- Rear cover of the box-shaped wrist on a bomb disposal robot. It shields the roll bearing's housing, which rises 46 mm from the floor, and braces the box.
- Datum: top of the wrist's floor, and the box's centreline.
- Side plates: inner faces 98 mm apart.
- Two corner posts, 12.7 mm square and 82 mm high, centred 42.65 mm to each side. Each has an M5 thread facing rearward at 60 mm.
- The boom folds into the box from behind. In the cover's plane its underside comes down to 94 mm.
- Load: knocks against door frames; the payload has other paths.
- Outdoors; 40 a year.

How high the cover may go is set by the folding boom. I stop at 82 mm, level with the posts, which leaves 12 mm under the boom and still hides the whole bearing housing.

It is a flat piece of 3.04 mm 6061, laser cut and powder coated. Width is 97.6 mm and the lower edge stands 0.2 mm off the floor. That gives 0.2 mm of room on three sides, so the cover drops in between the plates without fitting.

Two 5.5 mm holes meet the posts' threads. An M5 × 12 screw then has 9 mm in the post. Screwed to both posts, the sheet also helps to keep the box from leaning sideways.

The model, in build123d:

```python
"""Wrist back. x runs across from the box's centreline, y up from the wrist's pitch axis, which lies 240 above the top of the floor; z = 0 is the rear face."""

from collections import namedtuple
from functools import cache
from build123d import *

T3 = 3.04
BAR = 12.7  # square joining bars
CLEARANCE = {3: 3.4, 4: 4.5, 5: 5.5, 6: 6.6, 8: 9}
SUNK_HEAD = 2.24  # ISO 10642 head over thread diameter
X, Y, Z = Vector(1, 0, 0), Vector(0, 1, 0), Vector(0, 0, 1)
RIGHT, LEFT = SIDES = (-1, 1)
BACK, FRONT = SIDES
Holes = namedtuple("Holes", "kind size spots way depth", defaults=((0, 0, -1), None))


def grid(x, y):
    """The four corners of a pattern that is centred on the origin."""
    return [(i * x, j * y) for i in SIDES for j in SIDES]


WRIST_Y = 49
WRIST_HALF = 36
WRIST_BOTTOM = -240
WRIST_OPEN = {FRONT: -60, BACK: -158}  # tops of covers and posts; the low back lets the wrist hang plumb under the raised boom
WRIST_POSTS = grid(WRIST_HALF - T3 - BAR / 2, WRIST_Y - BAR / 2)
WRIST_COVER_SCREW = {FRONT: -124, BACK: -180}


def spot(origin, z_dir=Z, x_dir=None):
    """The place at origin whose z points along z_dir."""
    z_dir = Vector(z_dir)
    return Location(Plane(Vector(origin), x_dir or (X if abs(z_dir.X) < 0.9 else Y), z_dir))


def drill(patterns):
    """Cuts hole patterns into the part being built. A blind hole ends flat."""
    for holes in patterns:
        size = CLEARANCE[holes.size] if holes.kind in ("clear", "sunk") else holes.size
        with Locations(*[spot(mouth, -Vector(holes.way)) for mouth in holes.spots]):
            if holes.kind == "sunk":
                CounterSinkHole(size / 2, SUNK_HEAD * holes.size / 2, holes.depth, 90)
            else:
                Hole(size / 2, holes.depth)


def outline(points, radius=0, plane=Plane.XY):
    """A sketch through the corner points, with rounded corners."""
    with BuildSketch(plane) as sketch:
        with BuildLine():
            Polyline(*points, close=True)
        make_face()
        if radius:
            fillet(sketch.vertices(), radius)
    return sketch.sketch


def plate(sketch, thickness, holes=()):
    with BuildPart() as part:
        extrude(sketch, thickness, dir=Z)
        drill(holes)
    return part.part


def panel(x0, x1, y0, y1, radius=2):
    return outline([(x0, y0), (x1, y0), (x1, y1), (x0, y1)], radius)


def wrist_cover(end):
    screws = Holes("clear", 5, [(side * WRIST_POSTS[-1][1], WRIST_COVER_SCREW[end], T3) for side in SIDES])
    return plate(panel(0.2 - WRIST_Y, WRIST_Y - 0.2, WRIST_BOTTOM + 0.2, WRIST_OPEN[end], 1), T3, [screws])


@cache
def make_wrist_back():
    return wrist_cover(BACK)


result = make_wrist_back()
```
